We want the electronics of a small control box wired on the bench and then put in as one unit. Please design what carries them. Origin: the box's front panel at mid-width, floor level; x to the right, y to the rear, z up.

It fixes to two M4 studs in the floor at x -2, y 122 and 220; the floor's top is at z 1.2. The units face left, with their backs at about x 48. Centres in y, z:
- Relay board (184, 64): four 3 mm standoffs on 80 x 66, pressed into 4.2 mm holes.
- Speed controller (123, 167): two 3.5 mm tapping screws, 100 apart in y.
- Power supply (100, 91): two M3 from behind, 39 apart in y.
- Relay socket (197, 172): two 3.5 mm tapping screws, 59 apart in z.

In that order they measure 90 x 76, 109 x 92, 62.5 x 51 and 23 x 72 in y by z, each about its centre. Together they weigh under 1 kg. Free room: y 40 to 250, up to z 230, and the right wall's inside is at x 58.8. 400 a year.

All four units face the same way and the studs are in the floor, so an L does the job: one upright wall and one folded foot. It is laser-cut from 1.5 mm galvanised sheet, which needs no coating and can take tapping screws directly.

The wall spans y 66 to 232 and rises to z 215, just enough to back all four units. Its left face is at x 48.5. Behind it, 8.8 mm stays free to the box wall, room for the heads of the supply's screws.

The foot runs 62 mm to the left, past the studs at x -2, so the two nuts sit in the open part of the box where a socket reaches them. Its holes are 4.5 mm.

In the wall, four 4.2 mm holes take the standoffs, four 2.7 mm pilots the tapping screws, and two 3.4 mm holes the supply's M3. All are cut with the outline, so nothing is drilled later.

CAD program (CadQuery, mm):

```python
"""Mounting plate."""

import cadquery as cq

CLEAR = {3: 3.4, 4: 4.5, 5: 5.5, 6: 6.6, 8: 9, 10: 11}  # ISO 273 medium
SHEET = 1.2
TRAY_X, TRAY_T, TRAY_Y, TRAY_TOP, TRAY_TOE = 50, 1.5, (66, 232), 215, -12  # mounting plate
TRAY_STUDS = [(-2, 122), (-2, 220)]
BOARD_AT = (184, 64)
BOARD_HOLES = (80, 66)
CONTROLLER_AT = (123, 167)
CONTROLLER_HOLES = 100
SUPPLY_AT = (100, 91)
SUPPLY_HOLES = 39
RELAY_AT = (197, 172)
RELAY_HOLES = 59
TAPPING_PILOT = 2.7


def corners_of(w, h):
    return [(sx * w / 2, sy * h / 2) for sx, sy in ((1, 1), (-1, 1), (-1, -1), (1, -1))]


TRAY_FACE = TRAY_X - TRAY_T
STANDOFFS = [(BOARD_AT[0] + y, BOARD_AT[1] + z) for y, z in corners_of(*BOARD_HOLES)]
CONTROLLER_SCREWS = [(CONTROLLER_AT[0] + s * CONTROLLER_HOLES / 2, CONTROLLER_AT[1]) for s in (-1, 1)]
SUPPLY_SCREWS = [(SUPPLY_AT[0] + s * SUPPLY_HOLES / 2, SUPPLY_AT[1]) for s in (-1, 1)]
RELAY_SCREWS = [(RELAY_AT[0], RELAY_AT[1] + s * RELAY_HOLES / 2) for s in (-1, 1)]

# Bent section: inner radius TRAY_T, outer radius 2 * TRAY_T
tray = (
    cq.Workplane("XZ", origin=(0, TRAY_Y[0], 0))
    .moveTo(TRAY_TOE, SHEET)
    .lineTo(TRAY_X - 2 * TRAY_T, SHEET)
    .tangentArcPoint((TRAY_X, SHEET + 2 * TRAY_T), relative=False)
    .lineTo(TRAY_X, TRAY_TOP)
    .lineTo(TRAY_FACE, TRAY_TOP)
    .lineTo(TRAY_FACE, SHEET + 2 * TRAY_T)
    .tangentArcPoint((TRAY_FACE - TRAY_T, SHEET + TRAY_T), relative=False)
    .lineTo(TRAY_TOE, SHEET + TRAY_T)
    .close()
    .extrude(-(TRAY_Y[1] - TRAY_Y[0]))
)

tray = (
    tray.copyWorkplane(cq.Workplane("XY", origin=(0, 0, SHEET)))
    .pushPoints(TRAY_STUDS)
    .circle(CLEAR[4] / 2)
    .cutBlind(TRAY_T)
)

for spots, d in ((STANDOFFS, 4.2), (CONTROLLER_SCREWS + RELAY_SCREWS, TAPPING_PILOT), (SUPPLY_SCREWS, CLEAR[3])):
    tray = (
        tray.copyWorkplane(cq.Workplane("YZ", origin=(TRAY_FACE, 0, 0)))
        .pushPoints(spots)
        .circle(d / 2)
        .cutBlind(TRAY_T)
    )

result = tray
```
